- Stands on the stage base of a die sorter and holds the bar that carries the ejector needle. The bar must shift 0.75 mm each way for alignment, then clamp.
- Datum: needle axis, on the base's top face; x right, y back, z up.
- Base: M4 screws come up at (-136, ±9).
- Bar: underside at z = 42, 34 wide, left end at x = -150. An M6 knob stud comes down at (-135, 0), 11 mm below the bar.
- Thumb screws in the bar bear on two fixed 4 mm pins at (-141, ±10).
- A 4 mm pin hangs 17 mm below the bar at (-127, -9). It must always be pushed right and forward, with 10 N or more, against those screws.
- Load: 40 N down at the needle.
- Static charge drains from the bar through this part to the base, so both seats must be bare metal.
- The moving stage sweeps as far left as x = -112.5.

A plain block of aluminium 6061, 28 x 32 x 42 mm, does all of this. It ends at x = -122, 9.5 mm clear of the stage.

The needle's 40 N tries to tip the bar over the block's right edge. The knob, 13 mm behind that edge, must hold 40 x 122 / 13 = 375 N, which a hand-tightened M6 gives.

The hanging pin enters a 5.5 mm hole, which leaves the 0.75 mm of shift. Two bought M5 spring plungers press on it, one from the left face and one from the back. They lie at different heights: the left one is 13.5 mm down, to pass below the fixed pin's hole, and the back one 7 mm down. The first 8 mm of each plunger hole is opened to 5.5 mm, so only the inner part is threaded.

The block is milled from both sides, its pin holes are reamed, the side holes are tapped in a jig, and it is anodised with its top and foot masked, since the oxide would insulate the needle from the base.

The model, in FreeCAD:

```python
"""Ejector post. Two spring plungers in it push the bar's return pin right and forward, against the three thumb screws."""

import FreeCAD as App
import Part
from FreeCAD import Vector


def grid(us, vs):
    return [(u, v) for u in us for v in vs]


def both(half, middle=0):
    return (middle - half, middle + half)


PITCH = {2: 0.4, 2.5: 0.45, 3: 0.5, 4: 0.7, 5: 0.8, 6: 1}
CLEAR = {2: 2.4, 2.5: 2.9, 3: 3.4, 4: 4.5, 5: 5.5, 6: 6.6}
LEAD_IN = 0.4
BASE_Z = 101
BASE_T = 16
BASE_TOP = BASE_Z + BASE_T
BAR_W = 34
BAR_Z = 159
EJECTOR_POST_X, EJECTOR_CLAMP_X = (-150, -122), -135
EJECTOR_POST_SCREWS, ALIGN_PINS = grid([-136], both(9)), grid([-141], both(10))
ALIGN_HOLE = 5.5
RETURN_PIN = (-127, -9)
RETURN_DROPS = (13.5, 7)
WAYS = {"+Z": Vector(0, 0, 1), "-Z": Vector(0, 0, -1), "-X": Vector(-1, 0, 0), "+Y": Vector(0, 1, 0)}


def on(way, level, points):
    """Places on the face that looks that way, each with the direction into the face; points give the two other coordinates."""
    k = "XYZ".index(way[1])
    return [(Vector(*point[:k], level, *point[k:]), WAYS[way] * -1) for point in points]


def block(xs, ys, zs, corner):
    """A rectangle with round corners, extruded from one height to the other."""
    box = Part.makeBox(xs[1] - xs[0], ys[1] - ys[0], zs[1] - zs[0], Vector(xs[0], ys[0], zs[0]))
    uprights = [e for e in box.Edges if abs(e.Vertexes[0].Z - e.Vertexes[-1].Z) > 1e-6]
    return box.makeFillet(corner, uprights)


def drilled(shape, places, diameter, depth):
    for point, inward in places:
        shape = shape.cut(Part.makeCylinder(diameter / 2, depth, point, inward))
    return shape


def coned(shape, places, diameter, mouth):
    for point, inward in places:
        shape = shape.cut(Part.makeCone(mouth / 2, diameter / 2, (mouth - diameter) / 2, point, inward))
    return shape


def reamed(shape, places, diameter, depth):
    """An H7 seat with a lead-in."""
    shape = drilled(shape, places, diameter, depth)
    return coned(shape, places, diameter, diameter + 2 * LEAD_IN)


def tapped(shape, places, size, depth, blind=True):
    shape = drilled(shape, places, size, depth)
    if blind:
        shape = drilled(shape, places, size - PITCH[size], depth + 2 * PITCH[size])
    return shape


height, half = BAR_Z - BASE_TOP, BAR_W / 2 - 1
plungers = [
    (on("-X", EJECTOR_POST_X[0], [(RETURN_PIN[1], height - RETURN_DROPS[0])]), RETURN_PIN[0] - EJECTOR_POST_X[0]),
    (on("+Y", half, [(RETURN_PIN[0], height - RETURN_DROPS[1])]), half - RETURN_PIN[1]),
]

p = block(EJECTOR_POST_X, both(half), (0, height), 1)
p = drilled(p, on("+Z", height, [RETURN_PIN]), ALIGN_HOLE, 18)
for mouth, depth in plungers:
    p = drilled(p, mouth, CLEAR[5], 8)
    p = tapped(p, mouth, 5, depth, False)
p = tapped(p, on("-Z", 0, EJECTOR_POST_SCREWS), 4, 10)
p = tapped(p, on("+Z", height, [(EJECTOR_CLAMP_X, 0)]), 6, 14)
p = reamed(p, on("+Z", height, ALIGN_PINS), 4, 9)

result = p.removeSplitter()
Part.show(result)
```
